This contact takes one 3 mm signal pin of a car's charging inlet and joins it to a 0.5 mm² core, carrying milliamperes. All depths are from the connector's rim. It sits in a plastic bore, 5.53 mm wide at 41.8 mm and narrowing to 5.1 at 16 mm; behind that a lead-in for a seal widens it to 6.35 at its rear shoulder, which is at 43 mm, and a retaining plate with a 3.6 mm hole lies at 45. A bought crown spring, 3.6 across and 8 long, must grip the pin with its waist 21 mm deep, after the power contacts have made. The pin needs free depth to 30 mm. Rain must not pass along the bore, and the contact must be able to follow a pin slightly out of place. Yearly need: 60,000.

Everything here is round, so I turn it from brass bar. C260 is ductile enough to crimp without cracking, and silver plating keeps contact resistance low at such small currents.

The front is a closed sleeve, 4.7 mm across, starting 16 mm behind the rim. A recess 3.6 mm wide and 8.25 long holds the spring with its waist at 21. The mouth is 3.2 mm with a countersink: the spring is squeezed through it and then can't follow the pin out. The bore ends at 31 mm.

Behind it a 5.2 mm land carries a 1 mm O-ring in a groove 4 mm across. The plastic bore there is 5.48, leaving 0.74 mm for the cord, a squeeze of 26%. The ring seals and also lets the sleeve tilt, with 0.2 mm free round its tip.

A 7 mm collar, 1.75 thick, sits in the 2 mm gap with 0.25 of play. The crimp barrel is 2.6 across with a 1.3 mm bore, and a cross hole shows that the strands are home.

The part in CadQuery (millimetres):

```python
"""Signal socket."""

import cadquery as cq

SIGNAL = dict(tip=-16, lip=1, pin=3, mouth=3.2, tower=9.3, bore=5.55, sleeve=4.7, land=5.2, groove=4, cord=1, collar=7, barrel=2.6, core=1.3,
              crown=dict(d=3.6, length=8, strip=0.1, leaves=8))
SOCKET_FLOOR, SOCKET_SEAL, SOCKET_SEAT, SOCKET_END = -31, -39, -43, -55
CORE_L, SIGHT_D, SIGHT_Z, END_PLAY, LAND_Z = 7, 1, -49, 0.25, -35
RETAINER_Z = -45


def socket(tip, lip, mouth, sleeve, land, groove, cord, collar, barrel, core, crown, **_):
    """A closed sleeve with a recess for its crown spring, seal groove, collar and crimp barrel. It floats on its O-ring."""
    back = RETAINER_Z + END_PLAY
    body = (
        cq.Workplane("XZ")
        .polyline([(0, SOCKET_END), (barrel / 2, SOCKET_END), (barrel / 2, back), (collar / 2, back),
                   (collar / 2, SOCKET_SEAT), (land / 2, SOCKET_SEAT), (land / 2, LAND_Z), (sleeve / 2, LAND_Z + 2),
                   (sleeve / 2, tip), (0, tip)])
        .close()
        .revolve(360, (0, 0, 0), (0, 1, 0))
        .faces(">Z").workplane()
        .cskHole(mouth, mouth + 0.9, 90, depth=tip - SOCKET_FLOOR)
        .faces("<Z").workplane()
        .hole(core, CORE_L)
    )
    seal_groove = (
        cq.Workplane("XY", origin=(0, 0, SOCKET_SEAL - (cord + 0.5) / 2))
        .circle(collar / 2).circle(groove / 2)
        .extrude(cord + 0.5)
    )
    recess = (
        cq.Workplane("XY", origin=(0, 0, tip - lip))
        .circle(crown["d"] / 2)
        .extrude(-(crown["length"] + END_PLAY))
    )
    # shows that the strands are home
    sight = cq.Workplane("YZ", origin=(0, 0, SIGHT_Z)).circle(SIGHT_D / 2).extrude(barrel)
    return body.cut(seal_groove).cut(recess).cut(sight)


result = socket(**SIGNAL)
```
